The control box of a mower is a long sheet-metal housing, and this part closes either end of it and lets cooling air through. Seen from the side and measured from the lower rear edge, the box is 185 mm deep and 241 mm high; its rear is upright to 149 mm, then slopes forward at 41° to a flat top, and a removable cover forms rear, slope and top. Floor and front are one 2 mm sheet, welded to this part. An 80 mm filter sits against the inside of each end, with the fan behind it at the left, centred 50 mm forward and 95 mm up, with a 76 mm opening round a 32 mm hub and M4 screws on a 71.5 mm square. Hirers knock it about in the rain; 600 a year.

The end is what gets knocked, so I use 3 mm DC01, flat and laser-cut, which also gives the weld to the box's floor some body. Its outline follows the box but stands 1 mm proud along the rear and top, and so guards the thin edge of the removable cover. Corners are rounded 2 to 4 mm. Twelve radial slots let the air in. They run from 14 to 37.5 mm from the fan's centre, which is about the ring between hub and rim where air moves, and widen from 4 to 7 mm so that the bars between them stay sturdy. Together they open about 15 cm². Four 4.5 mm holes take the fan's screws. The outline has no handed features, so the same blank serves left and right.

The part in FreeCAD (millimetres):

```python
"""Box end, drawn lying flat: x runs forward and y up from the box's lower rear edge."""

import FreeCAD as App
import Part
from FreeCAD import Vector
from math import acos, atan2, cos, degrees, dist, radians, sin, tan

SIDES = (-1, 1)
CLEAR = {4: 4.5, 5: 5.5, 6: 6.6, 8: 9, 10: 11, 12: 13.5, 16: 17.5}
BOX_D = 185
BOX_H = 241
BOX_KNEE = 149
BOX_SLOPE = 41
BOX_RIDGE = (BOX_H - BOX_KNEE) / tan(radians(BOX_SLOPE))
END_T = 3
FAN_AT = (50, 95)
FAN_HOLES = 71.5


def polar(r, angle, centre=(0, 0)):
    return centre[0] + r * cos(radians(angle)), centre[1] + r * sin(radians(angle))


def joined(arcs):
    """The face inside arcs (start, middle, end) joined by straight lines."""
    edges = []
    for arc, after in zip(arcs, arcs[1:] + arcs[:1]):
        edges.append(Part.Arc(*arc).toShape())
        edges.append(Part.LineSegment(arc[2], after[0]).toShape())
    return Part.Face(Part.Wire(edges))


def outline(*corners):
    """A closed outline through corners (x, y, radius)."""
    points, arcs = [Vector(x, y, 0) for x, y, r in corners], []
    for k, p in enumerate(points):
        r = corners[k][2]
        a = (points[k - 1] - p).normalize()
        b = (points[(k + 1) % len(points)] - p).normalize()
        half = acos(max(-1, min(1, a.dot(b)))) / 2
        middle = p + (a + b).normalize() * (r / sin(half) - r)
        arcs.append((p + a * (r / tan(half)), middle, p + b * (r / tan(half))))
    return joined(arcs)


def wrap_angles(circles):
    """Where a band that runs counterclockwise round circles (x, y, r) meets and leaves each."""
    leave = [degrees(atan2(b[1] - a[1], b[0] - a[0]) - acos((a[2] - b[2]) / dist(a[:2], b[:2]))) for a, b in zip(circles, [*circles[1:], circles[0]])]
    return [(leave[k - 1], leave[k - 1] + (leave[k] - leave[k - 1]) % 360) for k in range(len(circles))]


def band(circles):
    """The outline of a band round circles (x, y, r)."""
    return joined([[Vector(*polar(r, a, (x, y)), 0) for a in (on, (on + off) / 2, off)] for (x, y, r), (on, off) in zip(circles, wrap_angles(circles))])


FAN_SCREWS = [(FAN_AT[0] + i * FAN_HOLES / 2, FAN_AT[1] + j * FAN_HOLES / 2) for i in SIDES for j in SIDES]

proud = 1
up = Vector(0, 0, END_T)
end = outline((-proud, 0, 2), (BOX_D, 0, 2), (BOX_D, BOX_H + proud, 4), (BOX_RIDGE - proud / 2, BOX_H + proud, 4), (-proud, BOX_KNEE + proud / 2, 4)).extrude(up)
slots = [band([(*polar(16, a, FAN_AT), 2), (*polar(34, a, FAN_AT), 3.5)]).extrude(up) for a in range(0, 360, 30)]
holes = [Part.makeCylinder(CLEAR[4] / 2, END_T, Vector(x, y, 0)) for x, y in FAN_SCREWS]

result = end.cut(slots + holes)
Part.show(result)
```
